Each low-voltage bar of a transformer is steadied by an insulator, and this bracket carries the insulator on the frame. Distances are from the frame's upright steel face and from the insulator's axis.

- The frame has two M8 threads, 65 mm either side of the axis.
- The insulator's foot stands 37 mm off the face. It is flat over 31 mm diameter, with an M10 thread 15 mm deep on its axis.
- The insulator is 50 mm long. The bar on its far end is 60 mm wide and 6 mm thick, and may stand 1.5 mm off its place in any direction.
- The frame bolts must be reached from behind, past the bar.
- In a short circuit the bars, 410 mm apart, push each other sideways with about 100 N (29 kA peak over 0.25 m).
- The bracket must be earthed through the frame.
- Indoors, 40 °C air; 900 a year.

The insulator's bolt has to enter from the frame side, so the bracket is a bridge with room for the head beneath it. I bend it from 30 × 5 flat bar in S235. Holes are drilled in a jig, and the feet stay free of paint for the earth path.

The crown is 56 mm across outside. With 6 mm inside bend radii it keeps a flat 34 long for the insulator's 31 mm foot, which overhangs the bar's width by only 0.5 a side. Below it, 32 mm is free for the head of an M10 × 20 bolt, which goes in before the bracket is mounted.

The crown's hole is 13.5, which lets the M10 bolt shift 1.75 mm to suit the bar. It needs a stiff conical washer to span that hole. The feet reach out to the M8 threads, whose washers start 27 mm outside the bar's edge, in the open for a socket.

The crown is weakest at its hole. The short-circuit push gives 100 N × 55.5 mm / 2 = 2.8 N m there, on 69 mm³: about 40 MPa.

The part in FreeCAD (millimetres):

```python
"""Standoff bracket."""

import FreeCAD as App
import Part
from FreeCAD import Vector

CLEAR = {4: 4.5, 6: 6.6, 8: 9, 10: 11, 12: 13.5}
FLOAT_HOLE = 13.5  # lets a bolt M10 stand 1.75 off its place, under a conical washer
CLAMP_Y = 170
UPPER_T = 8
STANDOFF_Y = 215
BRACKET_L, BRACKET_W, BRACKET_T, BRACKET_R, BRACKET_CROWN, BRACKET_BOLT_X = 154, 30, 5, 6, 56, 65
BRACKET_H = STANDOFF_Y - CLAMP_Y - UPPER_T


def bend_edges(shape, heights):
    """The edges across the bar at these heights, without those at its ends."""
    return [
        e for e in shape.Edges
        if abs(e.CenterOfMass.y) < 0.01
        and abs(e.CenterOfMass.x) < BRACKET_L / 2 - 1
        and any(abs(e.CenterOfMass.z - z) < 0.01 for z in heights)
    ]


# A bridge of flat bar, its feet on the frame's face at z = 0, that carries the insulator
end, outer, inner = BRACKET_L / 2, BRACKET_CROWN / 2, BRACKET_CROWN / 2 - BRACKET_T
profile = [
    (-end, 0), (-inner, 0), (-inner, BRACKET_H - BRACKET_T),
    (inner, BRACKET_H - BRACKET_T), (inner, 0), (end, 0),
    (end, BRACKET_T), (outer, BRACKET_T), (outer, BRACKET_H),
    (-outer, BRACKET_H), (-outer, BRACKET_T), (-end, BRACKET_T),
]
points = [Vector(x, -BRACKET_W / 2, z) for x, z in profile]
bracket = Part.Face(Part.makePolygon(points + points[:1])).extrude(Vector(0, BRACKET_W, 0))

# Each bend has BRACKET_R on its inside and the bar's thickness more on its outside
bracket = bracket.makeFillet(BRACKET_R + BRACKET_T, bend_edges(bracket, (0, BRACKET_H)))
bracket = bracket.makeFillet(BRACKET_R, bend_edges(bracket, (BRACKET_T, BRACKET_H - BRACKET_T)))

holes = [Part.makeCylinder(FLOAT_HOLE / 2, BRACKET_H + 2, Vector(0, 0, -1))]
for x in (-BRACKET_BOLT_X, BRACKET_BOLT_X):
    holes.append(Part.makeCylinder(CLEAR[8] / 2, BRACKET_T + 2, Vector(x, 0, -1)))
bracket = bracket.cut(holes)

result = bracket
Part.show(result)
```
